The iron base of a robot is open underneath, where its waist motor and cables go in. This piece closes the opening before the robot is set on its stand.

Datum is the waist axis, X forward:
- The recess runs from X −156 to 109 and Y −109 to 109, with 41 mm corners, and is 4.5 mm deep.
- M4 threads in it at (−148, ±50), (0, ±101) and (95, ±65).
- The opening is 176 mm across, with a bay 138 mm wide that reaches back to X −140.
- Nothing may stand below the foot's face, or the robot would rock.
- IP40: no gap that a 1 mm wire enters.
- It comes off for service. 600 a year.

A flat sheet is enough, since it carries nothing but its own weight and an occasional push. I laser-cut it from 2 mm DC01 and powder coat it against rust.

Thickness follows from the recess. Sheet and M4 button heads make 2 + 2.2 = 4.2 mm, which stays 0.3 mm inside the 4.5 mm depth before the coat. A 3 mm sheet with the same screws would stand proud and the robot would rock.

The outline is 263 × 216 mm with 40 mm corners, 1 mm smaller than the recess all round, so the plate drops in even with paint on both parts. It overlaps the opening on every side and lies flat on the machined seat, which closes the gap. Six 4.5 mm holes match the threads. The closest lie 7 mm from the edge and keep 4.7 mm of metal outside the hole.

The model, in CadQuery:

```python
"""Bottom plate."""

import cadquery as cq

BOTTOM_PLATE = dict(box=(-155, 108, -108, 108), r=40, thick=2, screws=[(x, side * y) for x, y in ((-148, 50), (0, 101), (95, 65)) for side in (1, -1)])
CLEARANCE = {3: 3.4, 4: 4.5, 5: 5.5, 6: 6.6, 8: 9, 10: 11}


def oblong(x0, x1, y0, y1, r, thick):
    """A rectangular plate with round corners."""
    return (
        cq.Workplane("XY")
        .center((x0 + x1) / 2, (y0 + y1) / 2)
        .rect(x1 - x0, y1 - y0)
        .extrude(thick)
        .edges("|Z")
        .fillet(r)
    )


plate = (
    oblong(*BOTTOM_PLATE["box"], BOTTOM_PLATE["r"], BOTTOM_PLATE["thick"])
    .faces(">Z")
    .workplane(origin=(0, 0, 0))
    .pushPoints(BOTTOM_PLATE["screws"])
    .hole(CLEARANCE[4])
)

result = plate
```
